- Closes the front of a robot's welded wrist and ties its two side plates together.
- Datum: tool axis, at the top of the wrist's floor.
- Floor: 25 mm plate below the datum, with a front end of 72 mm radius.
- Side plates: inner faces at 50 mm on each side of the axis, front edges 52 ahead of it, 67 high there.
- Inside: an 80 mm square motor on the axis, its corners on a 104 mm circle.
- A lug, 25 thick, is welded to the front, 1 mm above the floor. It guides a setting pin, by hand.
- The tool drive's peak of 460 N m reacts on the floor.
- Dry, dusty hall; 150 a year.

The front follows the floor's round end, so the piece is a laser-cut S355 strip, rolled to 72 mm outside radius. It stands on the floor's edge and is welded there along one continuous curve.

It spans 88°, which brings its ends to 50 mm either side of the axis, just where the side plates' front edges begin. The corners meet and give the weld a natural groove.

At 67 mm it is as high as the plates' front edges, so floor, sides and front form an open box that resists the tool's twist better than two free plates would.

The strip is 6 mm thick, enough to weld the lug to. That leaves 14 mm between its inside and the motor's corners.

The part in FreeCAD (millimetres):

```python
"""Wrist front."""

import FreeCAD as App
import Part
from FreeCAD import Vector
from math import asin, degrees

TUBE_W = 100
FLOOR_R = 72
FLOOR_TOP = -37
WRIST_BROW = 30
BAND_ANGLE = degrees(asin(TUBE_W / 2 / FLOOR_R))
# outer radius, thickness, width along z, and its angles about z
WRIST_BAND = (FLOOR_R, 6, WRIST_BROW - FLOOR_TOP, -BAND_ANGLE, 2 * BAND_ANGLE)


def rolled(r, t, width, start, arc):
    profile = Part.Face(Part.makePolygon([
        Vector(r - t, 0, 0),
        Vector(r - t, 0, width),
        Vector(r, 0, width),
        Vector(r, 0, 0),
        Vector(r - t, 0, 0),
    ]))
    band = profile.revolve(Vector(0, 0, 0), Vector(0, 0, 1), arc)
    return band.rotated(Vector(0, 0, 0), Vector(0, 0, 1), start)


result = rolled(*WRIST_BAND)
Part.show(result)
```
